This part joins a robot joint's gear to the next link. Datum: the gear's output face, z = 0, with z pointing away from the gear; angles run anticlockwise as seen from the gear.

- Gear: flat face from 64 to 85 mm across, with a 64 recess 1.5 deep; twelve M4 threads on a 74 circle, from 15° in steps of 30°; a 3 mm dowel on that circle at 0°. Grease must stay inside.
- The motor shaft's bearing, 42 x 7, lies at z = 0 to 7 and must float endwise.
- A wire liner, 24 across with a 39.9 brim, passes through the centre.
- A fixed plastic ring, 104.2 bore, surrounds it at z = 3.5 to 7; seal against it.
- Next link, face at z = 13.5: pilot 79 across and 2 high; V-flange 90.6 across, 3.2 thick at its tip, 15° flank, for a shared clamp; 3 mm dowel at radius 42, 90°.
- 150 N m peak, 200 in an emergency stop. 12,000 a year.

Five fits share one axis here, so I turn the part, from 6061 bar in two chuckings.

Twelve M4 screws at 5 kN each hold 12 x 5,000 x 0.15 x 0.037 = 333 N m by friction, over the 200 asked. Their seats lie at z = 6.5, so the heads end at 10.5, clear of the next link's pilot at 11.5. The counterbores bite a little into the neck of the V-flange.

A 64 mm pilot centres the flange in the gear. The bearing's pocket is 0.3 mm deeper than the bearing, which leaves it free to float, and a step below it takes the liner's brim. An O-ring groove in the gear face, just outside the pilot, keeps the grease in. Another round the 104 mm rim seals against the plastic ring.

The far end mirrors the next link's V-flange. Its dowel hole is a radial slot, 3.05 mm wide, so the dowel sets the angle and the pilot alone sets the centre.

CAD program (CadQuery, mm):

```python
"""Large output flange. The gear's output face, the brief's z = 0, lies at z = -59 here, and z points toward the gear; angles are the brief's."""

import math
import cadquery as cq

PITCH = {4: 0.7}
CLEARANCE = {4: 4.5}
CAP_HEAD = {4: (7, 3)}  # ISO 4762: head, key
CENTRING = 0.004  # on the radius: H6/h5 at the flange's pilot in the gear
BEARING_PLAY = 0.003
BEARING_FLOAT = 0.3
SEAM_HALF = 6.5
V_TIP, V_FLANK = 3.2, 15  # a V-flange's thickness at its tip, and its flank angle
PILOT_HIGH = 2
DOWEL_D = 3
DOWEL_ANGLE = 90
DOWEL_SLOT = (3.05, 0.6, 3)  # the radial slot in this flange for the next link's dowel: width, travel, depth


class LARGE_SEAM:  # radii
    pilot, dowel, neck, tip = 39.5, 42, 42.5, 45.3


class LARGE:
    end, seam = -66, -72.5
    # reducer
    gear_out = -59
    screw = 4
    flange_circle, flange_screws, flange_seat = 37, 12, -65.5
    flange_r, flange_pilot = 52, 32
    seal_z, seal_groove = -64.3, (50.85, 2)
    flange_seal = (65, 32.85)  # the grease room's O-ring: bore, and the groove's mean radius
    # shaft and motor
    bore_r, low_bearing = 12.5, ("6806", 30, 42, 7)


FACE_GROOVE = (1.5, 0.75)
FLANGE_DOWEL_DEPTH = 4
SLEEVE_RECESS = 2.5


def tan(degrees):
    return math.tan(math.radians(degrees))


def turned(points):
    """A solid turned about z from its corners (r, z)."""
    return cq.Workplane("XZ").polyline(points).close().revolve(360, (0, 0, 0), (0, 1, 0))


def reamed(d, depth):
    """A blind H7 hole, down from z = 0."""
    drill, deep = d - 0.2, depth + 0.6
    return turned([(0, 0.5), (d / 2, 0.5), (d / 2, -depth), (drill / 2, -depth), (drill / 2, -deep), (0, -deep - drill / 2 * tan(20))])


def output_flange_profile(j, seam):
    top, pocket, floor = j.gear_out, j.low_bearing[2] / 2 + BEARING_PLAY, j.gear_out - j.low_bearing[3] - BEARING_FLOAT
    hole, recess, pilot = j.bore_r - 0.2, j.seam + PILOT_HIGH + 0.2, j.flange_pilot - CENTRING
    sleeve_seat = j.gear_out - j.low_bearing[3] - SLEEVE_RECESS
    flank = V_TIP + (seam.tip - seam.neck) * tan(V_FLANK)
    root, wide = j.seal_groove
    return [
        (hole, recess),
        (seam.pilot, recess),
        (seam.pilot, j.seam + 0.4),
        (seam.pilot + 0.4, j.seam),
        # the clamp flange, from its seam face back to the root of its neck
        (seam.tip - 0.3, j.seam),
        (seam.tip, j.seam + 0.3),
        (seam.tip, j.seam + V_TIP),
        (seam.neck, j.seam + flank),
        (seam.neck, j.seam + SEAM_HALF),
        (j.flange_r, j.end),
        # the seal's groove
        (j.flange_r, j.seal_z - wide / 2),
        (root, j.seal_z - wide / 2),
        (root, j.seal_z + wide / 2),
        (j.flange_r, j.seal_z + wide / 2),
        # the gear's side
        (j.flange_r, top - 0.6),
        (j.flange_r - 0.6, top),
        (pilot, top),
        (pilot, top + 1.2 - 0.3),
        (pilot - 0.3, top + 1.2),
        # the bearing's pocket
        (pocket + 0.5, top + 1.2),
        (pocket, top + 1.2 - 0.5),
        (pocket, floor),
        (pocket - 1, floor),
        (pocket - 1, sleeve_seat),
        (hole, sleeve_seat),
    ]


j = LARGE

# the body and its screw holes, sunk from the seam's side
flange = (
    turned(output_flange_profile(j, LARGE_SEAM))
    .faces("<Z")
    .workplane(origin=(0, 0, 0))
    .polarArray(j.flange_circle, 180 / j.flange_screws, 360, j.flange_screws)
    .cboreHole(CLEARANCE[j.screw], CAP_HEAD[j.screw][0] + 0.5, j.flange_seat - j.seam)
)

# the gear's dowel
flange = flange.cut(reamed(DOWEL_D, FLANGE_DOWEL_DEPTH).translate((j.flange_circle, 0, j.gear_out)))

# the O-ring's groove in the gear's face
groove_wide, groove_deep = FACE_GROOVE
face_groove = (
    cq.Workplane("XY", origin=(0, 0, j.gear_out))
    .circle(j.flange_seal[1] + groove_wide / 2)
    .circle(j.flange_seal[1] - groove_wide / 2)
    .extrude(groove_deep, both=True)
)
flange = flange.cut(face_groove)

# the slot for the next link's dowel
slot_wide, travel, slot_deep = DOWEL_SLOT
dowel_slot = (
    cq.Workplane("XY", origin=(0, 0, j.seam))
    .center(LARGE_SEAM.dowel, 0)
    .slot2D(travel + slot_wide, slot_wide)
    .extrude(slot_deep, both=True)
    .rotate((0, 0, 0), (0, 0, 1), DOWEL_ANGLE)
)
result = flange.cut(dowel_slot)
```
